Between motor and spindle, our drill has an idler pulley on a swinging arm, which settles wherever its two belts pull it. You are designing the pin on which the arm swings.

Zero is the machined seat on top of the cast head, 26 mm across. Below it is a vertical 14 mm bore, 32 mm long and open at the bottom. The arm's flat underside lies at 7 mm, with a blind 12 mm hole going up 9.5 mm; pin and arm must be one unit. The floor of the sheet-steel belt tray lies between 5 and 5.8 mm, with a 32 mm hole round the pin.

The arm swings 19 degrees, only when belts are changed, and should lift out once they are off. The belts pull in nearly opposite directions with about 420 N each, up to 34.5 mm apart in height. There is belt dust and a little grease. 5,000 a year.

Because the belts nearly balance, little side force is left. What remains is a tilting couple of 420 x 0.0345 = 14.5 N m, and the pin is shaped to pass that from arm to head.

- **Shank:** 13.95 mm, free to turn in the 14 mm bore. It is 34 mm long, so it uses the bore's full 32 mm against tilting. Nothing fastens it, so arm and pulley lift straight out.
- **Collar:** 25 mm across and 7 mm high. It rests on the head's seat, carries the arm's weight and holds the arm above the tray's floor. It passes the tray's hole with 3.5 mm all round.
- **Upper pin:** knurled to 12.08 mm and pressed into the arm. At 9 mm long it stops short of the hole's end, so the arm seats on the collar. This is the thinnest section: 14.5 N m gives 85 MPa.

C45 takes that easily. Heading from wire forms the wide collar without turning a 25 mm bar down to 14 mm.

CAD program (build123d, mm):

```python
"""Idler pivot."""

from build123d import *

RUN = 0.05
KNURL = 0.08
HEAD_Z = 1285
HEAD_H = 123
HEAD_TOP = HEAD_Z + HEAD_H
PIVOT_BOSS_D = 26
IDLER_ARM_Z = 1415
PIVOT_D = 14
PIVOT_L = 34
IDLER_PIN_D = 12
PIVOT_COLLAR_H, PIVOT_PIN_L = IDLER_ARM_Z - HEAD_TOP, 9  # pin


def outline(points, plane=Plane.XZ):
    """A closed outline through (u, v) or (u, v, corner radius); on XZ it is a half section to revolve."""
    with BuildSketch() as sketch:
        Polygon(*[p[:2] for p in points], align=None)
        for u, v, radius in (p for p in points if len(p) == 3):
            fillet(sketch.vertices().sort_by_distance((u, v, 0))[0], radius)
    face = sketch.face()
    return plane * (face if face.normal_at().Z > 0 else -face)


def pivot_profile():
    r, collar, pin, top = (PIVOT_D - RUN) / 2, PIVOT_BOSS_D / 2 - 0.5, (IDLER_PIN_D + KNURL) / 2, PIVOT_COLLAR_H + PIVOT_PIN_L
    return [(0, -PIVOT_L), (r - 1, -PIVOT_L), (r, 1 - PIVOT_L), (r, 0), (collar, 0), (collar, PIVOT_COLLAR_H - 0.5), (collar - 0.5, PIVOT_COLLAR_H), (pin, PIVOT_COLLAR_H),
            (pin, top - 0.5), (pin - 0.5, top), (0, top)]


with BuildPart() as pivot:
    revolve(outline(pivot_profile()))

result = pivot.part
```
